- A step in a toy servomotor's reduction: takes a fast gear's motion and passes it on at a third of this part's speed.
- Datum: its axis z; z = 0 is the housing's middle.
- It turns on a fixed 2 mm steel spindle between bosses at z = −9.2 and +5.3.
- Driver: 30 teeth, module 0.4, 14 mm away, face z = −9 to −7, nylon.
- Driven: 27 teeth, module 0.6, 10.8 mm away, face z = −5.1 to −2.5, glass-filled nylon.
- Both have a 25° pressure angle.
- Housing wall: 8.7 mm from the axis.
- Torque 0.014 N m rated and 0.042 N m stalled, before losses; up to 2,050 rpm, greased.
- It must be quiet and cheap at 300,000 a year.

Both tooth counts follow from the centres: 2 × 14 / 0.4 − 30 = 40 for the wheel, and 2 × 10.8 / 0.6 − 27 = 9 for the pinion. The wheel's tips reach 8.4 mm, inside the wall at 8.7 mm.

At stall the pinion's teeth take 0.042 / 0.0027 = 16 N over 2.6 mm of shared face. With a form factor near 3.5 that is roughly 35 MPa. Acetal takes this, and runs with little friction on the spindle at 2,000 rpm.

Wheel and pinion are one piece, so no joint has to carry the torque. A 3.7 mm sleeve runs on from the pinion to z = 5.1. It sets 0.4 mm of end play between the bosses and gives a long bearing against tilting. The bore is 2.15 mm, which leaves about 0.8 mm of wall under the pinion's roots.

Injection moulding makes it in one shot. All teeth and the bore lie in the core half, so they run true to each other. The gate is on the wheel's flat face.

CAD program (build123d, mm):

```python
"""First gear."""

from math import acos, cos, degrees, pi, radians, sin, tan
from build123d import *

DRAFT = 0.6
DRUM_H = 19.8
GEAR_BORE = 2.15
GEAR_HUB_D = 3.7
PRESSURE_ANGLE = 25
BACKLASH = 0.16
FIRST_WHEEL = (0.4, 40)
FIRST_PINION = (0.6, 9)
MID_FACE = (-2.2, 2.2)
SIDE_FACE = (2.5, 5.1)
FAST_FACE = (-9, -7)


def polar(centre, radius, angle):
    return centre[0] + radius * cos(radians(angle)), centre[1] + radius * sin(radians(angle))


def drafted(sketch, start, end, angle=DRAFT):
    """The sketch extruded along Z from start to end, narrowing as it goes."""
    solids = []
    for face in sketch.faces():
        prism = Solid.extrude(face, (0, 0, abs(end - start)))
        walls = [f for f in prism.faces() if f.bounding_box().size.Z > 0.01]
        prism = prism.draft(walls, Plane.XY, angle)
        solids.append(Pos(0, 0, start) * (prism if end > start else prism.mirror(Plane.XY)))
    return Part(solids)


def post(diameter, start, end, angle=DRAFT):
    """A round post or hole along Z that has its diameter at start, and widens toward end."""
    length = abs(end - start)
    return Solid.make_cone(diameter / 2, diameter / 2 + length * tan(radians(angle)), length, Plane((0, 0, start), z_dir=(0, 0, end - start)))


def gear_plan(module, teeth):
    """Involute teeth with round roots, one of them on +X."""
    pitch = module * teeth / 2
    base, tip, root = pitch * cos(radians(PRESSURE_ANGLE)), pitch + module, pitch - 1.25 * module

    def half(radius):
        involute = [tan(a) - a for a in (radians(PRESSURE_ANGLE), acos(min(base / radius, 1)))]
        return degrees((pi - BACKLASH) / (2 * teeth) + involute[0] - involute[1])

    foot = min(max(base, root + 0.25 * module), root + 0.45 * module)  # where the round of the root meets the flank
    radii = [max(base, foot), pitch, tip]
    with BuildSketch() as plan:
        with BuildLine():
            for k in range(teeth):
                at = k * 360 / teeth
                for side in (-1, 1):
                    flank = [polar((0, 0), r, at + side * half(r)) for r in radii]
                    ThreePointArc(*flank)
                    if foot < base:
                        Line(polar((0, 0), foot, at + side * half(foot)), flank[0])
                Line(polar((0, 0), tip, at - half(tip)), polar((0, 0), tip, at + half(tip)))
                ThreePointArc(polar((0, 0), foot, at + half(foot)), polar((0, 0), root, at + 180 / teeth), polar((0, 0), foot, at + 360 / teeth - half(foot)))
        make_face()
    return plan.sketch


def toothed(size, face, draft=0):
    if draft:
        return drafted(gear_plan(*size), *face, draft)
    return Solid.extrude(Pos(0, 0, min(face)) * gear_plan(*size).face(), (0, 0, max(face) - min(face)))


wheels = [(FIRST_WHEEL, FAST_FACE), (FIRST_PINION, (FAST_FACE[1], MID_FACE[0]), DRAFT)]
hub = (SIDE_FACE[1], MID_FACE[0] - 1)

with BuildPart() as part:
    for wheel in wheels:
        add(toothed(*wheel))
    if hub:
        add(post(GEAR_HUB_D, *hub))
    Cylinder(GEAR_BORE / 2, 2 * DRUM_H, mode=Mode.SUBTRACT)

result = part.part
```
